The carrying handle of our ROV sits on top of a 75 mm layer of foam, and the foam mustn't carry any of the lift. These posts join the handle's plate to the metal deck underneath.

From the deck's top face: the deck is 6 mm thick and takes an M5 screw from below. The top plate rests at 75 mm. Above it, an M5 screw comes down through 7 mm of plate and handle bar at two of the posts, and a stud with a nut holds the plate at the other two. The deck's ear under the inner posts is 16 mm across. The foam will be bored to suit.

Worst lift is 25 kg at 3 g on two posts, so 370 N of tension each. Sea water gets in around them. Four per vehicle, 80 a year.

A plain round post does this. I take 9 mm bar in 6061-T6, saw it to length and finish the ends on a lathe to 75 mm. The top plate then bears on metal, level with the foam.

Each end is drilled 17 mm deep and tapped M5 for 14 mm. That takes either a screw or a stud, so all four posts are the same and can go in either way up. The middle 41 mm stays solid.

The weakest section is the ring round the thread: π/4 × (9² − 5²) = 44 mm². At 370 N it sees 8 MPa, so strength doesn't set the diameter. What does is a 2 mm wall round the thread and a shoulder for the plates to sit on, and 9 mm still fits well inside the 16 mm ear.

The ends have 0.4 mm chamfers, and the post is anodised against the sea water.

The part in OpenSCAD (millimetres):

```openscad
// Pillar.

$fn = 96;

FLOAT_H = 75;
PILLAR_D = 9;
PILLAR_THREAD = 14;
PILLAR_DRILLED = 17;
EDGE = 0.4;  // chamfer on the outer edge of each end
THREAD_D = 5;
PITCH = 0.8;
eps = 0.01;

// A tapped hole with its mouth at the origin; its z points out of the work.
module bore(d, depth, thread) {
    translate([0, 0, -thread])
        cylinder(d = d, h = thread + eps);
    translate([0, 0, -depth])
        cylinder(d = d - PITCH, h = depth + eps);
}

module pillar() {
    difference() {
        rotate_extrude()
            polygon([
                [0, 0],
                [PILLAR_D / 2 - EDGE, 0],
                [PILLAR_D / 2, EDGE],
                [PILLAR_D / 2, FLOAT_H - EDGE],
                [PILLAR_D / 2 - EDGE, FLOAT_H],
                [0, FLOAT_H]
            ]);
        translate([0, 0, FLOAT_H])
            bore(THREAD_D, PILLAR_DRILLED, PILLAR_THREAD);
        rotate([180, 0, 0])
            bore(THREAD_D, PILLAR_DRILLED, PILLAR_THREAD);
    }
}

pillar();
```
